- The last housing of a robot arm: it joins the final drive to a force sensor and carries the controls. 500 a year.
- Datum: the drive's seam and axis; 0° faces the controls.
- Drive: Ø66 flange, face 10 mm in, six M4 on Ø53, Ø3 dowel at radius 26.5; Ø74 seal round it. Within Ø37, twelve M4 screw heads stand 4 mm proud of its face, and the cable comes through its middle.
- Sensor: Ø79.7, seated at 50 mm; four M4 on Ø72.5 at 45°, Ø3 dowels at 90° and 270°. Its rim, 6 mm thick, is notched for the switch and the leads.
- Light ring: starts at 76 mm, with a Ø82.2 spigot 0.7 mm long.
- Circuit board: Ø63, on three M3 spacers at radius 28.
- Enabling switch: M16 × 0.75, Ø17.5 collar, at 0°, height 59.5.
- Tool socket: M8 × 0.5, Ø11 collar, at 150°, height 69.
- Keypad plug: needs an 8.5 mm way at 24°, height 59.5.
- Control pod: four M2 screws, 13.5 mm to each side, heights 48.2 and 70.8.
- The neighbouring barrel is Ø85.8; match it closely.
- Load: 17 N m of bending at rest, 50 at peak. IP54.

Nearly every interface is round and on one axis, so I turn the sleeve from 6061-T6, working from both ends, and drill the rest.

The drive's flange sits in a Ø66 pilot against a 6 mm wall, whose Ø39 hole clears the screw heads by 1 mm all round. The sensor needs a firm seat further up, so I leave a ledge 8 mm thick with a Ø65 hole, which passes the Ø63 board. Between wall and ledge an undercut opens the bore to Ø81. That leaves 2.5 mm of wall and takes out metal that carries little.

The sensor drops into a Ø80 bore with 0.3 mm of play, because its dowels locate it and the bore only leads it in. Two of the pod's M2 holes run into the ledge, where there is depth for a blind thread; the upper two go through the wall, so their screws must be set in thread locker, which also seals them for IP54. The keypad is stuck over the way for its plug and shuts it.

Switch and socket need flat faces on a round wall, so each has a spot face. At its thinnest the wall leaves the switch only 2 mm of M16 thread, under three turns. It must be tightened with care.

The model, in CadQuery:

```python
"""Tool sleeve."""

import math
import cadquery as cq

FACE = 0.4  # each link stops this far short of the seam
LEAD = 0.5  # lead-in chamfer
SLIP = 0.05  # play of the drive's dowel in its hole
EDGE = 0.3  # broken edges at the light ring's seat
DOWEL_GRIP = {3: 0.02, 4: 0.03}
PITCH = {2: 0.4, 3: 0.5, 4: 0.7, 5: 0.8, 6: 1, 8: 0.5, 16: 0.75, 20: 1.5}  # M8, M16 and M20 are the fine threads of sockets and switch
CLEARANCE = {2: 2.4, 3: 3.4, 4: 4.5, 5: 5.5, 6: 6.6, 8: 9}


class Small:
    """The final drive. Its heights run from the seam into the drive, away from the sleeve, so out_z is negative."""

    barrel_r = 43
    out_z, flange_d = -10, 66
    spacer_r = 28
    link = (4, 12, 6, 53)  # thread, length, count, circle; each ring grips with 130 N m or more
    dowel, recess_d, wall_t, wall_bore = (3, 10), 74, 6, 39


SEAM_EDGE = 0.8
SLEEVE_END, SLEEVE_BORES, SENSOR_Z = 76, (65, 80), 50
SLEEVE_LEDGE, SLEEVE_ROOM = 8, 81  # the sensor's seat, and the undercut below it
SENSOR_CIRCLE = 72.5
SENSOR_DOWEL = (3, 10)
LIGHT_SKIRT = 0.8
LIGHT_SEAT = 82.4
POD_Z = 59.5
POD_SCREWS = (13.5, 11.3)
KEYPAD_WAY = (8.5, 24, POD_Z)
SWITCH_FLAT = 42
SWITCH_THREAD = (16, 3.5)
SWITCH_COLLAR = (17.5, 2)
TOOL_SOCKET_AT, TOOL_SOCKET_Z, TOOL_SOCKET_FLAT = 150, 69, 42.4
POST_ANGLES = (180, 60, 300)


def polar(r, angle):
    return r * math.cos(math.radians(angle)), r * math.sin(math.radians(angle))


def radial(angle, r, z):
    """The face that looks outward from the Z axis."""
    return cq.Workplane(cq.Plane(origin=(*polar(r, angle), z), xDir=(0, 0, 1), normal=(*polar(1, angle), 0)))


flange_z = -Small.out_z
wall_z = flange_z + Small.wall_t  # the inner face of the wall that is screwed to an output flange
pilot_from = flange_z - 5
ledge_z = SENSOR_Z - SLEEVE_LEDGE
bore_r, sensor_r = SLEEVE_BORES[0] / 2, SLEEVE_BORES[1] / 2
flange_r, recess_r, light_r = Small.flange_d / 2, Small.recess_d / 2, LIGHT_SEAT / 2
skirt_z = SLEEVE_END - LIGHT_SKIRT

SLEEVE_OUTLINE = [
    # the socket for the drive's flange and seal
    (Small.wall_bore / 2, wall_z),
    (Small.wall_bore / 2, flange_z),
    (flange_r, flange_z),
    (flange_r, pilot_from + LEAD),
    (flange_r + LEAD, pilot_from),
    (recess_r, pilot_from),
    (recess_r, FACE + LEAD),
    (recess_r + LEAD, FACE),
    # the barrel and the light ring's seat
    (Small.barrel_r - SEAM_EDGE, FACE),
    (Small.barrel_r, FACE + SEAM_EDGE),
    (Small.barrel_r, SLEEVE_END),
    (light_r + EDGE, SLEEVE_END),
    (light_r, SLEEVE_END - EDGE),
    (light_r, skirt_z),
    (sensor_r + EDGE, skirt_z),
    (sensor_r, skirt_z - EDGE),
    # the sensor's seat and the undercut below it
    (sensor_r, SENSOR_Z),
    (bore_r, SENSOR_Z),
    (bore_r, ledge_z),
    (SLEEVE_ROOM / 2, ledge_z),
    (SLEEVE_ROOM / 2, wall_z),
]

sleeve = cq.Workplane("XZ").polyline(SLEEVE_OUTLINE).close().revolve(360, (0, 0, 0), (0, 1, 0))

# Screws, dowel and posts in the wall
wall = cq.Workplane("XY", origin=(0, 0, flange_z))
thread, _, count, circle = Small.link
links = wall.polarArray(circle / 2, 180 / count, 360, count).circle(CLEARANCE[thread] / 2).extrude(Small.wall_t)
dowel = wall.center(circle / 2, 0).circle((Small.dowel[0] + SLIP) / 2).extrude(Small.wall_t)
posts = wall.pushPoints([polar(Small.spacer_r, angle) for angle in POST_ANGLES]).circle(3 / 2).extrude(Small.wall_t)
sleeve = sleeve.cut(links).cut(dowel).cut(posts)

# Sensor screws
sensor_screws = (
    cq.Workplane("XY", origin=(0, 0, SENSOR_Z))
    .polarArray(SENSOR_CIRCLE / 2, 45, 360, 4)
    .circle(4 / 2)
    .extrude(-SLEEVE_LEDGE)
)
sleeve = sleeve.cut(sensor_screws)

# Blind holes that grip half of a sensor dowel's length
seat_d = SENSOR_DOWEL[0] - DOWEL_GRIP[SENSOR_DOWEL[0]]
seat_depth = SENSOR_DOWEL[1] / 2
drill_d = round(seat_d - 0.2, 1)
dowel_seat = (
    cq.Workplane("XZ", origin=(0, SENSOR_CIRCLE / 2, SENSOR_Z))
    .polyline([
        (0, 0),
        (seat_d / 2, 0),
        (seat_d / 2, -seat_depth),
        (drill_d / 2, -seat_depth),
        (drill_d / 2, -seat_depth - 1),
        (0, -seat_depth - 1 - 0.3 * drill_d),
    ])
    .close()
    .revolve(360, (0, 0, 0), (0, 1, 0))
)
sleeve = sleeve.cut(dowel_seat).cut(dowel_seat.mirror("XZ"))

# Pod screws: the lower two are blind, the upper two go through
pod = radial(0, Small.barrel_r, POD_Z)
across, along = POD_SCREWS
lower = [(-along, -across), (-along, across)]
upper = [(along, -across), (along, across)]
sleeve = (
    sleeve
    .cut(pod.pushPoints(lower).circle(2 / 2).extrude(-7))
    .cut(pod.pushPoints(lower).circle((2 - PITCH[2]) / 2).extrude(-7 - 2 * PITCH[2]))
    .cut(pod.pushPoints(upper).circle(2 / 2).extrude(-6.5))
)

# Way for the keypad's cable
keypad_d, keypad_at, keypad_z = KEYPAD_WAY
sleeve = sleeve.cut(radial(keypad_at, Small.barrel_r + 1, keypad_z).circle(keypad_d / 2).extrude(-4.5))

# Tool socket and switch, each with a flat seat
tool_socket = radial(TOOL_SOCKET_AT, TOOL_SOCKET_FLAT, TOOL_SOCKET_Z)
switch = radial(0, SWITCH_FLAT, POD_Z)
sleeve = (
    sleeve
    .cut(tool_socket.circle(11.5 / 2).extrude(2))
    .cut(tool_socket.circle(8 / 2).extrude(-3.5))
    .cut(switch.circle((SWITCH_COLLAR[0] + 0.5) / 2).extrude(2))
    .cut(switch.circle(SWITCH_THREAD[0] / 2).extrude(-SWITCH_THREAD[1]))
)

result = sleeve
```
